- Outer skin of a kitchen cupboard's end. With the inner wall it forms the hollow column that carries the worktop, and it shows as a narrow upright beside the doors.
- Datum: centre of the outer face; x inward, y to the rear, z up.
- Base frame below at z = -360.4, set in: its outer sides lie at x = 12 and y = ±305, and its edges are rounded 3 mm. Worktop underside at z = 360.4.
- Front and rear planes of the body: y = ±317.
- Inner wall: its outer side lies at x = 37.2 and reaches y = ±312, for welding. Its top and bottom folds reach outward between y = ±290 and must pass.
- Back panel: five 3.2 mm rivets into the rear plane at x = 19, z = 0, ±230 and ±290.
- Load: about 1000 N down, shared with the inner wall.
- Wiped daily; visible.
- One at each end of the cupboard, 800 a year.

The panel needs a clean outer face, two uprights and something to weld the inner wall to. A single C-shaped folding gives all of these: 634 mm deep, with 37.2 mm returns and 25 mm lips. It is 1 mm brushed 430 stainless, laser cut and folded, with no weld on the show face.

The lips end at y = ±292. That leaves 2 mm beside the inner wall's folds, and the wall's edges lap 20 mm on the lips.

The rivet holes, 3.3 mm, are symmetrical about mid-height. Turned upside down, the same panel therefore fits the opposite end, and the shop keeps one blank and one bending program. The holes are left out of the blank and drilled through those of the back panel at assembly: with 0.1 mm of play, holes cut before folding would not reliably line up.

Strength is enough: the section has about 750 mm² of steel, so even the whole 1000 N gives 1.3 MPa, and the flat outer face buckles only at about 1.8 MPa. At the foot only the lips stand on the base frame, with about 10 mm of each, or 20 mm² in all. There the whole 1000 N gives 50 MPa, against a yield point of at least 205 MPa. The 1 mm gauge is there for stiffness against knocks.

The part in CadQuery (millimetres):

```python
"""End panel. One panel serves both ends: the left one stands upside down.

Drawn as the right one. Here x points outward, against the brief, so its x = 19 is x = -19.
"""

import cadquery as cq

WIDTH, DEPTH, HEIGHT = 1200, 650, 900
THIN = 0.8
T = 1
TOP_T = 1.2
TUBE = 30
CASTOR_H = 128
MOUNT_H = 20
OVERHANG = 8
UPRIGHT = 38
REVEAL = 25
BODY_X, BODY_Y = WIDTH / 2 - OVERHANG, DEPTH / 2 - OVERHANG
WALL_X = BODY_X - UPRIGHT
BASE_Z = CASTOR_H + MOUNT_H
BODY_Z, DECK_Z = BASE_Z + TUBE, HEIGHT - TOP_T
BODY_H = DECK_Z - BODY_Z
RIVET_HOLE = 3.3
BACK_RIVET_X = (BODY_X + WALL_X) / 2
UPRIGHT_RIVETS = [-290, -230, 0, 230, 290]

legs = UPRIGHT - THIN

# Lipped channel with the outside of its web on x = 0
inside = (
    cq.Workplane("XY", origin=(-legs / 2, 0, 0))
    .box(legs - 2 * T, 2 * (BODY_Y - T), BODY_H)
    .edges("|Z")
    .fillet(T)
)
opening = cq.Workplane("XY", origin=(-legs, 0, 0)).box(4 * T, 2 * (BODY_Y - REVEAL), BODY_H)
panel = (
    cq.Workplane("XY", origin=(-legs / 2, 0, 0))
    .box(legs, 2 * BODY_Y, BODY_H)
    .edges("|Z")
    .fillet(2 * T)
    .cut(inside)
    .cut(opening)
)

# Rivet holes in the back leg
rivets = (
    cq.Workplane("XZ", origin=(0, BODY_Y, 0))
    .pushPoints([(BACK_RIVET_X - BODY_X, z) for z in UPRIGHT_RIVETS])
    .circle(RIVET_HOLE / 2)
    .extrude(2 * T, both=True)
)

result = panel.cut(rivets)
```
